Draw the half of the arm's middle link that holds the upper elbow's drive; a left half closes it. Datum, with the arm folded: elbow axis on the joint plane, x to the rear, y up, depths to the right.

- Reducer ring 110 across, 14 thick, from 5.5 to 19.5 deep, sixteen holes for M5 on a 100 circle; 260 N m at its peak.
- Gears 88 and 78 across, down to 26.5 deep, the second at (-78.7, -19).
- Servo plate, 4 thick, on the ring's level: M4 at (-116, -50), (-44, -52), (-69, 29), (-116, 12); 4 mm dowels at (-124, 0), (-57, 31).
- Servo on that plate, 45 across about y -19, to 15.5 deep, from x -56 to -239. Its lead leaves the top through a bush 12 square at x -263, centred on the joint plane.
- Bearing 47 x 8, from 27 to 35 deep. Outside, an elbow plate turns at 37.5.
- Root: a plate, on a 1.5 mm shim on the outer face, brings half of 260 N m, by M6 at x -299 and -262, y -29 and -9, and 6 mm dowels at x -309 and -252, y -19.
- On top: M4 at x -278 and -199, 14 deep; M3 at x -222, 13 deep.
- Left half: M4 screws at y -63, x 12 to -238 in steps of 50; at y 25, x -138 to -288 in steps of 50; at (55, 24), (55, -28), (24, 55), (-40, 55); and through the ring at (2, -50), (50, 2), (-46.9, 17.3). 4 mm dowels at (48, -48), (-213, 25).

Gears and bearing need exact seats to each other, so I mill the half from 6061 plate and cut them from the joint face.

The ring drops into a 110 mm bore and lies on a bed 19.5 mm deep, which the servo's plate shares: one level sets both gears. Below it two round pockets go to 27.5 mm, 1 mm under the gears. The bearing's seat follows, against a 1 mm lip. The whole half is 36 mm thick, 1.5 clear of the elbow plate.

At the peak the ring's screws see 260/0.05 = 5.2 kN. Eleven M5 threads share it by friction. Three more holes of the ring pass the link's own M4 screws, and the two over the servo's gear stay empty.

At the root, 130 N m over dowels 57 mm apart is 2.3 kN each, or about 45 MPa on 8.5 mm of hole. The wall there stays 16.5 mm thick for the M6 threads. Ahead of the servo plate, from x -131 to -244, the pocket leaves a 3.5 mm skin, to save weight.

The model, in build123d:

```python
"""Middle link right."""

from collections import namedtuple
from functools import cache
from math import acos, atan2, cos, degrees, radians, sin, sqrt, tan
from build123d import *

PITCH = {3: 0.5, 4: 0.7, 5: 0.8, 6: 1, 8: 1.25, 10: 1.5, 16: 2, 20: 1.5, 22: 1.5, 28: 1.5}
SEAT, LEAD_IN = 0.02, 0.5  # bearing seats are bored so much under the outer ring (N7); the chamfer on their mouths
SLOT_REACH, SLOT_PLAY = 1, 0.03  # a dowel's slot runs so far each way, and is so much over the dowel's size
CLEAR = {3: 3.4, 4: 4.5, 5: 5.5, 6: 6.6, 8: 9, 10: 11}
UP = (0, 0, 1)
DOWN = (0, 0, -1)
PLUS_Y = (0, 1, 0)
MINUS_Y = (0, -1, 0)
ON = (Align.CENTER, Align.CENTER, Align.MIN)
CUT = Mode.SUBTRACT


def polar(r, angle, centre=(0, 0)):
    return centre[0] + r * cos(radians(angle)), centre[1] + r * sin(radians(angle))


def grid(xs, ys):
    return [(x, y) for x in xs for y in ys]


def both(v):
    return -v, v


def at(points, z=0):
    return [(x, y, z) for x, y in points]


def rods(points, d, length, way=UP, mode=Mode.ADD):
    """Cylinders that start at the points and run the given way."""
    with Locations(*[Plane(p, z_dir=way).location for p in points]):
        Cylinder(d / 2, length, align=ON, mode=mode)


def holes(points, d, depth, way=DOWN):
    rods(points, d, depth, way, CUT)


def lead_in(point, d, way):
    with Locations(Plane(point, z_dir=way).location):
        Cone(d / 2 + LEAD_IN, d / 2, LEAD_IN, align=ON, mode=CUT)


def bored_seat(point, d, depth, way=DOWN):
    holes([point], d, depth, way)
    lead_in(point, d, way)


def dowel_holes(points, d, depth, way):
    """Blind and reamed; the drill goes a little deeper."""
    holes(points, d, depth, way)
    holes(points, d - 0.2, depth + 0.5, way)


def slot_ends(place, toward):
    angle = degrees(atan2(toward[1] - place[1], toward[0] - place[0]))
    return [polar(reach, angle, place) for reach in both(SLOT_REACH)]


def dowel_slot(place, toward, width, zs):
    """For the second dowel of a pair: it points at the first, so that their distance may scatter."""
    with BuildSketch(mode=Mode.PRIVATE) as slot:
        SlotCenterPoint(place, slot_ends(place, toward)[1], width)
    prism(slot.sketch, zs, mode=CUT)


def tapped(points, d, depth, way=DOWN):
    """Blind threads, with the core drilled two pitches deeper."""
    holes(points, d, depth, way)
    holes(points, d - PITCH[d], depth + 2 * PITCH[d], way)


def block(xs, ys, zs, r=0, mode=Mode.ADD):
    """A box between the given limits, its upright edges rounded by r."""
    with BuildSketch(Plane.XY.offset(min(zs)), mode=Mode.PRIVATE) as plan:
        with Locations((sum(xs) / 2, sum(ys) / 2)):
            w, h = abs(xs[1] - xs[0]), abs(ys[1] - ys[0])
            RectangleRounded(w, h, r) if r else Rectangle(w, h)
    extrude(plan.sketch, abs(zs[1] - zs[0]), mode=mode)


def rounded_path(points, close=False):
    """Lines through (x, y) or (x, y, corner radius)."""
    spots, count = [Vector(p[0], p[1]) for p in points], len(points)
    corners = []
    for k, (p, here) in enumerate(zip(points, spots)):
        if len(p) < 3:
            corners.append((here, None, here))
            continue
        back, on = (spots[k - 1] - here).normalized(), (spots[(k + 1) % count] - here).normalized()
        half = acos(back.dot(on)) / 2
        corners.append((here + back * (p[2] / tan(half)), here + (back + on).normalized() * (p[2] / sin(half) - p[2]), here + on * (p[2] / tan(half))))
    edges = []
    for k, (start, middle, end) in enumerate(corners):
        if middle is not None:
            edges.append(Edge.make_three_point_arc(start, middle, end))
        if (close or k < count - 1) and (corners[(k + 1) % count][0] - end).length > 1e-6:
            edges.append(Edge.make_line(end, corners[(k + 1) % count][0]))
    return Wire(edges)


def prism(face, zs, plane=Plane.XY, mode=Mode.ADD):
    """Extrudes a face, or an outline of (x, y[, radius]), between two heights over the plane."""
    face = Face(rounded_path(face, True)) if isinstance(face, list) else face
    extrude(plane.offset(min(zs)) * face, abs(zs[1] - zs[0]), dir=plane.z_dir, mode=mode)


BEARINGS = {"6001": (12, 28, 8, 17.1), "6003": (17, 35, 10, 22.8), "6004": (20, 42, 12, 27), "6005": (25, 47, 12, 32), "6204": (20, 47, 14, 28.6), "6805": (25, 37, 7, 28.8), "16005": (25, 47, 8, 32), "3001": (12, 28, 12, 17.1)}
Cup = namedtuple("Cup", "od w pcd n screw pd deep boss floor bore boss_pcd")
ELBOW_CUP = Cup(110, 14, 100, 16, 5, 81.3, 23.8, 52, 6.8, 26, 40)  # size 32
DRIVER_HOLES = grid([0], both(13))


def moved(points, to):
    return [(x + to[0], y + to[1]) for x, y in points]


LINK_HALF, LINK_TOP, LINK_BOTTOM, HEAD_TOP, HEAD_END, NECK, LINK_WALL = 36, 32, -70, 62, 62, -100, 11
LINK_MID, ROOM_TOP, ROOM_BOTTOM = (LINK_TOP + LINK_BOTTOM) / 2, LINK_TOP - LINK_WALL, LINK_BOTTOM + LINK_WALL
BEVEL, BEVEL_SLOPE = 15, 30
BED, BAY_DEEP, GEAR_DEEP, MOTOR_DEEP, SKIN_DEEP = 19.5, 25, 27.5, 30, 32.5  # floors; the circular spline and the motor plate lie on the bed
SPUR_MODULE = 1
WAVE_TEETH = 86
MOTOR_TEETH = 76
SPUR_CENTRES = SPUR_MODULE * (WAVE_TEETH + MOTOR_TEETH) / 2
MOTOR_AT = (-sqrt(SPUR_CENTRES**2 - LINK_MID**2), LINK_MID)
MOTOR_ANGLE = degrees(atan2(MOTOR_AT[1], MOTOR_AT[0])) % 360
RING_ANGLES = [MOTOR_ANGLE + (k + 0.5) * 360 / ELBOW_CUP.n for k in range(1, ELBOW_CUP.n - 1)]  # the two holes over the motor's gear stay empty
THROUGH_ANGLES = [RING_ANGLES[k] for k in (2, 6, 13)]  # here the link's own screws pass through the spline
THROUGH_SCREWS = [polar(ELBOW_CUP.pcd / 2, a) for a in THROUGH_ANGLES]
RING_BOLTS = [polar(ELBOW_CUP.pcd / 2, a) for a in RING_ANGLES if a not in THROUGH_ANGLES]
BED_SCREWS, BED_DOWELS = [(-116, -50), (-44, -52), (-69, 29), (-116, 12)], [(-124, 0), (-57, 31)]
EDGE_IN, SCREW_PITCH = 7, 50
LOWER_EDGE_SCREWS = [(12 - SCREW_PITCH * k, LINK_BOTTOM + EDGE_IN) for k in range(7)]
UPPER_EDGE_SCREWS = [(x, LINK_TOP - EDGE_IN) for x, _ in LOWER_EDGE_SCREWS[3:]]
HEAD_SCREWS = [(HEAD_END - EDGE_IN, 24), (HEAD_END - EDGE_IN, -28), (24, HEAD_TOP - EDGE_IN), (-40, HEAD_TOP - EDGE_IN)]
LINK_DOWELS, LINK_DOWEL_DEEP = [(48, -48), (-213, LINK_TOP - EDGE_IN)], 9
DRIVER_X = -222
COVER_HOLES = grid((-278, -199), both(14))
LEAD_X = -263
LEAD_BUSH = 12
VENT_AT = (-213, LINK_BOTTOM, 12)
ROOM_FRONT, ROOM_WINDOW = -54, ((-68, -40), (-22, 8))  # in the half that closes the link: the wall between servo and reducer, and its opening to the reducer's pocket
HEAD_OUTLINE = [(HEAD_END - 14, LINK_BOTTOM), (HEAD_END, LINK_BOTTOM + 14), (HEAD_END, HEAD_TOP - 12), (HEAD_END - 12, HEAD_TOP), (NECK + HEAD_TOP - LINK_TOP, HEAD_TOP), (NECK, LINK_TOP, 10)]
NECK_BEVEL = [(NECK, LINK_TOP, 10), (NECK + 50, LINK_TOP + 50)]
MIDDLE_OUTLINE = HEAD_OUTLINE + [(-318, LINK_TOP), (-331, 5), (-331, -42), (-245, LINK_BOTTOM)]
MIDDLE_BEVELS = [[(-345, LINK_TOP), *NECK_BEVEL], [(HEAD_END + 12, LINK_BOTTOM), (-310, LINK_BOTTOM)]]
MIDDLE_SCREWS = LOWER_EDGE_SCREWS[:6] + UPPER_EDGE_SCREWS + HEAD_SCREWS
ROOT_BOLTS = grid((-299, -262), (LINK_MID - 10, LINK_MID + 10))
ROOT_DOWELS = grid((-309, -252), [LINK_MID])
TOOL_RAIL_X, TOOL_RAIL_HOLES = -144, grid(both(70), both(23))
ELBOW_SEAT_DEEP, ELBOW_LIP_HOLE = 35, 42  # in each half a 16005 bearing lies against a lip and carries the elbow's shaft
SECTOR_R, SECTOR_W, SECTOR_END = 41, 26, 23  # the pockets round that seat; their round ends stand so many degrees off the through screws


def drive_room(side, rear, bay, deep):
    """The inside of a half. rear: its wall at the link's root, which is the front with the arm folded; bay: where its deeper part ends."""
    out, flat = (0, 0, side), (LINK_BOTTOM + BEVEL, LINK_TOP - BEVEL)
    if side < 0:
        prism([*rear, (-35, ROOM_BOTTOM, 6), (-35, 0), (-48, 39, 6), (-78, 39, 10), (NECK + 4, ROOM_TOP, 10)], (0, -BED), mode=CUT)
        bored_seat((0, 0, 0), ELBOW_CUP.od, BED)
        for centre, teeth in (((0, 0), WAVE_TEETH), (MOTOR_AT, MOTOR_TEETH)):
            holes(at([centre]), SPUR_MODULE * teeth + 4.5, GEAR_DEEP)
        block((bay, -131), flat, (0, -deep), 6, CUT)
        tapped(at(RING_BOLTS, -BED), 5, 12.2)
        tapped(at(BED_SCREWS, -BED), 4, 9.2)
        dowel_holes(at(BED_DOWELS, -BED), 4, 6.5, DOWN)
    else:
        prism([*rear, (ROOM_FRONT, ROOM_BOTTOM, 6), (ROOM_FRONT, ROOM_TOP, 6)], (0, BED), mode=CUT)
        block((bay, ROOM_FRONT), flat, (0, deep), 6, CUT)
        block(*ROOM_WINDOW, (0, deep), 6, CUT)
        holes([(0, 0, 0)], ELBOW_CUP.pd + 5, GEAR_DEEP, UP)
        for start, end in zip(THROUGH_ANGLES, THROUGH_ANGLES[1:] + [THROUGH_ANGLES[0] + 360]):
            with BuildSketch(mode=Mode.PRIVATE) as sector:
                SlotArc(Edge.make_three_point_arc(*[polar(SECTOR_R, a) for a in (start + SECTOR_END, (start + end) / 2, end - SECTOR_END)]), SECTOR_W)
            extrude(sector.sketch, SKIN_DEEP, dir=UP, mode=CUT)
    for screws, ys in ((LOWER_EDGE_SCREWS[3:6], (LINK_BOTTOM + 4, LINK_MID)), (UPPER_EDGE_SCREWS[:2], (LINK_MID, LINK_TOP - 4))):
        for (front, _), (back, _) in zip(screws, screws[1:]):
            block((back + 6, front - 6), ys, (0, side * BAY_DEEP), 5, CUT)
    block((LEAD_X - LEAD_BUSH / 2, LEAD_X + LEAD_BUSH / 2), (ROOM_TOP - 1, LINK_TOP), (0, side * LEAD_BUSH / 2), mode=CUT)  # the halves clamp the bush of the motor's lead
    bored_seat((0, 0, side * GEAR_DEEP), BEARINGS["16005"][1] - SEAT, ELBOW_SEAT_DEEP - GEAR_DEEP, out)


def link_half(side, outline, bevels, screws, *room):
    """What the link's two halves share. side 1 takes the screws' heads, side -1 their threads and the drive."""
    out = (0, 0, side)
    prism(outline, (0, side * LINK_HALF))
    for path in map(rounded_path, bevels):
        drop, along = tan(radians(BEVEL_SLOPE)), path.tangent_at(0)
        inward = along.cross(Vector(UP))
        corners = [path.position_at(0) + inward * t + Vector(0, 0, side * z) for t, z in ((-1, LINK_HALF - (BEVEL + 1) * drop), (BEVEL + 1, LINK_HALF + drop), (-1, LINK_HALF + drop))]
        sweep(Face(Wire.make_polygon(corners)), path, mode=CUT)
    drive_room(side, *room)
    holes([(0, 0, 0)], ELBOW_LIP_HOLE, LINK_HALF, out)
    dowel_holes(at(LINK_DOWELS[:1] if side > 0 else LINK_DOWELS), 4, LINK_DOWEL_DEEP, out)
    if side > 0:
        dowel_slot(*LINK_DOWELS[::-1], 4 + SLOT_PLAY, (0, LINK_DOWEL_DEEP))
        holes(at(screws + THROUGH_SCREWS), CLEAR[4], LINK_HALF, out)
        holes(at(screws + THROUGH_SCREWS, LINK_HALF), 7.5, 10)
        holes([VENT_AT], 6, 5, PLUS_Y)
    else:
        holes(at(screws), 4, 18, out)
        holes(at(screws, -LINK_HALF), CLEAR[4], 18, UP)
        holes(at(THROUGH_SCREWS), 4, LINK_HALF, out)
    holes([(x, LINK_TOP, z) for x, z in COVER_HOLES if z * side > 0], 4, LINK_WALL, MINUS_Y)
    holes([(DRIVER_X, LINK_TOP, z) for _, z in DRIVER_HOLES if z * side > 0], 3, LINK_WALL, MINUS_Y)


def middle_half(side):
    with BuildPart() as half:
        link_half(side, MIDDLE_OUTLINE, MIDDLE_BEVELS, MIDDLE_SCREWS, [(-320, ROOM_TOP, 6), (-320, -34, 6), (-243, ROOM_BOTTOM, 10)], -244, MOTOR_DEEP if side > 0 else SKIN_DEEP)
        holes(at(ROOT_BOLTS, side * LINK_HALF), 6, LINK_HALF - BED, (0, 0, -side))
        dowel_holes(at(ROOT_DOWELS, side * LINK_HALF), 6, 9, (0, 0, -side))
        if side > 0:
            holes(at(moved(TOOL_RAIL_HOLES, (TOOL_RAIL_X, LINK_MID)), LINK_HALF), 5, LINK_HALF - MOTOR_DEEP)
    return half.part


@cache
def make_middle_link_right():
    return middle_half(-1)


result = make_middle_link_right()
```
